This cover closes a robot's right drive wheel and holds its swinging arm. 500,000 a year.

Datum: x outward from the robot's middle, y forward of the axle, z up from the floor.

- Deck at z = 25, with 2.3 mm pilot bores at (100.5, −14), (158, 8) and (104, 78).
- Room: roof at z = 73.6, inner wall at x = 94.1, outer radius 169, but 162.5 from y = −6 to 50. Lead clips at y = 8 and −32 reach x = 103.8; a screw tower, 12.6 mm across, stands at (163, −14). On the outer side a bumper guide's pocket, 2 mm high, reaches in to x = 153.3 from y = 19.8 to 40.2, and a wall sensor, z 44 to 58, to x = 153.8 at y = 48.
- Inside: wheel 70 mm across, x 109 to 131, axle z = 35; gear case to x = 150.7; motor 24.4 mm across at y = 55, z = 47, from x = 97, with its lead leaving forward.
- Pivot pin, 5 mm, at y = 63, z = 30.5, x 93.7 to 153.7, lies on deck pads at both ends; hold it down.
- Ride stop: case top at z = 55.1 (y = −8) and 56.7 (y = 4), 24 N.
- Drop stop: 4.6 mm peg, x 125 to 132, arriving rearward at y = 49.5, z = 59.2 with 0.2 J.
- Spring, 7 mm across, hooked on last from above: 14 N forward from y = −31, x = 144.75, z = 66.5.

Four jobs meet here: cover, pin clamp, spring anchor and both stops. One ABS moulding with 2 mm walls does them all, and the volume pays for its tool.

The box is 48.3 mm high, with a lower bay for the motor. Slots 5.3 mm wide, open below, drop over the pin's ends, so the arm goes in first and the housing traps it.

Two ribs, 3.3 mm thick, reach down to the case's top and take the 24 N. The peg meets a 1.8 mm wall. Since that wall alone would bend under a snap, two gussets run 24 mm back from it along the roof.

The spring hooks into a 2 mm tongue on the rear wall. A slot in the roof lets it in from above, and windows over tongue and ribs let the mould form them without slides. Another window passes the motor's lead.

Three feet, 3 mm thick, carry 14 mm gussets. The steady 14 N can make ABS creep, so the anchor needs a long-term test.

The part in build123d (millimetres):

```python
"""Right wheel housing."""

import functools
import math
from build123d import *

CUT = Mode.SUBTRACT
DRAFT, RIB_DRAFT = 1.0, 0.6
CLEAR_29 = 3.2


def polar(r, angle):
    return r * math.cos(math.radians(angle)), r * math.sin(math.radians(angle))


def facing(angle):
    """Turns what is drawn straight ahead to that bearing."""
    return Rot(0, 0, -angle)


def pairs(*points):
    """Each place on the right, and its twin on the left."""
    return [(side * x, y) for x, y in points for side in (1, -1)]


BODY_R = 176.5
DECK_TOP = 25
WHEEL_R = 35
WHEEL_W = 22
TRACK = 240
ARM_X = TRACK / 2 + WHEEL_W / 2 + 1
ARM_DEPTH = 14.5
ARM_DROP = 23
WHEEL_STAGES = [(0.5, 12, 46), (0.6, 12, 52), (0.8, 12, 44)]  # module, pinion, wheel: 60.9 to 1
TRAIN_ANGLE = 12
WHEEL_CENTRES = [m * (a + b) / 2 for m, a, b in WHEEL_STAGES]
MOTOR_AT, GEAR_1_AT, GEAR_2_AT = (polar(sum(WHEEL_CENTRES[k:]), TRAIN_ANGLE) for k in range(3))
PIVOT_AT, HORN_AT, SHOULDER_AT = (63, -4.5), (62, 31.5), (47, 24.6)
STOP_AT, STOP_D, STOP_L, STOP_LAP, STOP_BRACE = (61.8, 27.2), 4.6, 7, 2.2, 24  # the drop stop's peg; how far its wall reaches below the peg's middle, and how far the gussets run back from the wall's face
ARM_SCREWS = [(-19, 14), (46, -8.4), (64, 15)]
HOUSING_X, HOUSING_Y, HOUSING_Z, MOTOR_BAY = (105, 153), (-40, 73), 73.3, (94.4, 31, 63)
HOUSING_SCREWS, HOUSING_FEET, FOOT_W, GUSSET_H = [(100.5, -14), (158, 8), (104, 78)], (-90, 90, 0), 10.4, 14  # each foot points to its bearing
SPRING_X = ARM_X + 12.75
SPRING_Y = (-31, 59)


def pull(sketch, amount, draft=DRAFT, mode=Mode.ADD):
    """Extrudes a sketch so that it narrows by the draft on its way."""
    solids = []
    for face in sketch.faces():
        way = face.normal_at() * math.copysign(1, amount)
        solid = Solid.extrude(face, way * abs(amount))
        sides = [f for f in solid.faces() if abs(f.normal_at().dot(way)) < 0.5]
        solids.append(solid.draft(sides, Plane(face.center(), z_dir=way), draft) if draft else solid)
    if mode != Mode.PRIVATE:
        add(solids, mode=mode)
    return Part(solids)


def block(x, y, z, draft=RIB_DRAFT, r=0, mode=Mode.ADD, twin=False, at=(Location(),)):
    """A block over the ranges x and y, pulled from z[0] to z[1]. twin: also at -x. at: the places of its copies."""
    middle, size = (sum(x) / 2, sum(y) / 2), (abs(x[1] - x[0]), abs(y[1] - y[0]))
    with BuildSketch(Plane.XY.offset(z[0])) as plan:
        with Locations(*at):
            with Locations(*(pairs(middle) if twin else [middle])):
                RectangleRounded(*size, r) if r else Rectangle(*size)
    return pull(plan.sketch, z[1] - z[0], draft, mode)


def pegs(points, d, z, draft=RIB_DRAFT, mode=Mode.ADD):
    with BuildSketch(Plane.XY.offset(z[0])) as plan:
        with Locations(*points):
            Circle(d / 2)
    return pull(plan.sketch, z[1] - z[0], draft, mode)


def holes(points, d, z, draft=0):
    pegs(points, d, z, draft, CUT)


def outline(points, r=0, plane=Plane.XY):
    """A sketch of one polygon, with round corners if r is given."""
    if sum(a[0] * b[1] - a[1] * b[0] for a, b in zip(points, [*points[1:], points[0]])) < 0:
        points = points[::-1]
    with BuildSketch(plane) as plan:
        Polygon(*points, align=None)
        if r:
            fillet(plan.vertices(), r)
    return plan.sketch


def rib(profile, x, thickness, z):
    """A rib along y with a side view of points (y, z); it thins on its way from z[0] to z[1]."""
    blank = extrude(outline(profile, plane=Plane.YZ.offset(x)), thickness, both=True, mode=Mode.PRIVATE)
    add(blank & block(spread(x, thickness), (-BODY_R, BODY_R), z, mode=Mode.PRIVATE))


def belt(circles, z=0):
    """A sketch of the outline that a belt takes round circles (place, radius), given anticlockwise."""
    spans = []
    for (a, ra), (b, rb) in zip(circles, circles[1:] + circles[:1]):
        run = Vector(*b) - Vector(*a)
        out = math.degrees(math.atan2(run.Y, run.X) - math.acos((ra - rb) / run.length))
        spans.append((out, Vector(*a) + Vector(*polar(ra, out)), Vector(*b) + Vector(*polar(rb, out))))
    with BuildSketch(Plane.XY.offset(z)) as plan:
        with BuildLine():
            for (centre, r), before, after in zip(circles, spans[-1:] + spans, spans):
                CenterArc(centre, r, before[0], (after[0] - before[0]) % 360)
                Line(after[1], after[2])
        make_face()
    return plan.sketch


def spread(middle, width):
    return middle - width / 2, middle + width / 2


PIVOT_Y, PIVOT_Z = PIVOT_AT[0], WHEEL_R + PIVOT_AT[1]


def arm_outline(inset, z):
    return belt([((0, 0), 20.9 - inset), (PIVOT_AT, 5.2 - inset), (MOTOR_AT, 14 - inset), (SHOULDER_AT, 2.7 - inset), (ARM_SCREWS[0], 4.4 - inset)], z)


EYE_Z = WHEEL_R + HORN_AT[1]


def pivot_slots():
    return [block((x - 1, x + 3), spread(PIVOT_Y, 5.3), (DECK_TOP, PIVOT_Z + 2.6), mode=Mode.PRIVATE) for x in (MOTOR_BAY[0], HOUSING_X[1] - 2)]


def housing_windows():
    """Open from above: over the spring's eye, over the stop ribs, and for the motor's lead."""
    (rear, front), (bay_x, _, bay_z) = HOUSING_Y, MOTOR_BAY
    return [block(x, y, z, -RIB_DRAFT, mode=Mode.PRIVATE) for x, y, z in (
        (spread(SPRING_X, 9), (rear - 1, SPRING_Y[0] + 1), (EYE_Z + 1, HOUSING_Z)), (spread(SPRING_X, 8.3), (-12, 8), (EYE_Z - 6, HOUSING_Z)),
        ((bay_x + 2.4, bay_x + 9.5), (front - 8, front + 1), (42, bay_z)))]


def housing_foot():
    """A screw's tab between two gussets; it points along y, away from the wall."""
    tab = DECK_TOP + 3
    with BuildPart() as foot:
        block(spread(0, FOOT_W), (-6.2, 3.6), (DECK_TOP, tab), 0, r=0.8)
        for x in spread(0, FOOT_W - 1.9):
            rib([(-6, tab), (2.8, tab), (-4.4, tab + GUSSET_H), (-6, tab + GUSSET_H)], x, 1.7, (tab, tab + GUSSET_H))
    return foot.part


@functools.cache
def make_right_wheel_housing():
    """Covers wheel and motor, holds the arm's pivot pin down on the deck, anchors the spring and carries both stops."""
    (inner, outer), (rear, front), (bay_x, bay_y, bay_z) = HOUSING_X, HOUSING_Y, MOTOR_BAY
    roof, eye = HOUSING_Z - 2, spread(EYE_Z, 2)
    dropped = Vector(*PIVOT_AT) + (Vector(*STOP_AT) - Vector(*PIVOT_AT)).rotate(Axis.Z, ARM_DROP)
    seats = [(y, WHEEL_R + (arm_outline(0, 0) & Pos(y, 0) * Rectangle(3, 80)).bounding_box().max.Y) for y in (-8, 4)]
    with BuildPart() as housing:
        for inset, mode in ((0, Mode.ADD), (2, CUT)):
            with BuildSketch(Plane.XY.offset(DECK_TOP)) as plan:
                Polygon((inner + inset, rear + inset), (outer - inset, rear + inset), (outer - inset, front - inset), (inner + inset, front - inset), align=None)
                fillet(plan.vertices().sort_by_distance((outer, front, 0))[0], 6 - inset)
                fillet(plan.vertices().group_by(Axis.Y)[0], 4 - inset)
            pull(plan.sketch, HOUSING_Z - inset - DECK_TOP, RIB_DRAFT, mode)
            block((bay_x + inset, inner + 8), (bay_y + inset, front - inset), (DECK_TOP, bay_z - inset), mode=mode)
            if not inset:
                add([Pos(*screw) * facing(way) * housing_foot() for screw, way in zip(HOUSING_SCREWS, HOUSING_FEET)])
        holes(HOUSING_SCREWS, CLEAR_29, (DECK_TOP, DECK_TOP + 3))
        add(pivot_slots(), mode=CUT)
        # Stops: two ribs over the axle carry the robot at ride height, and a gusseted wall over the motor meets the arm's peg at full drop
        for y, seat in seats:
            block((ARM_X + ARM_DEPTH - 2, outer - 1), spread(y, 3.3), (roof + 1, seat))
        face, edge = dropped.X - STOP_D / 2, WHEEL_R + dropped.Y - STOP_LAP
        block((inner + 1.5, ARM_X - 0.6), (face - 1.8, face), (edge, roof), -RIB_DRAFT)
        for x in (ARM_X - 2, ARM_X - STOP_L - 1):
            rib([(face - 1, edge + 0.5), (face - 1, roof + 1), (face - STOP_BRACE, roof + 1), (face - STOP_BRACE, roof), (face - 2.5, edge + 0.5)], x, 1.6, (roof + 1, edge))
        # The spring's eye, and the slot in the roof through which it is hooked on
        block(spread(SPRING_X, 8), (rear + 1.5, SPRING_Y[0]), eye, 0)
        holes([(SPRING_X, SPRING_Y[0] - 3)], 2.4, eye)
        block(spread(SPRING_X, 8.6), (SPRING_Y[0], SPRING_Y[1] + 6), (roof - 1, HOUSING_Z), 0, mode=CUT)
        add(housing_windows(), mode=CUT)
    return housing.part


result = make_right_wheel_housing()
```
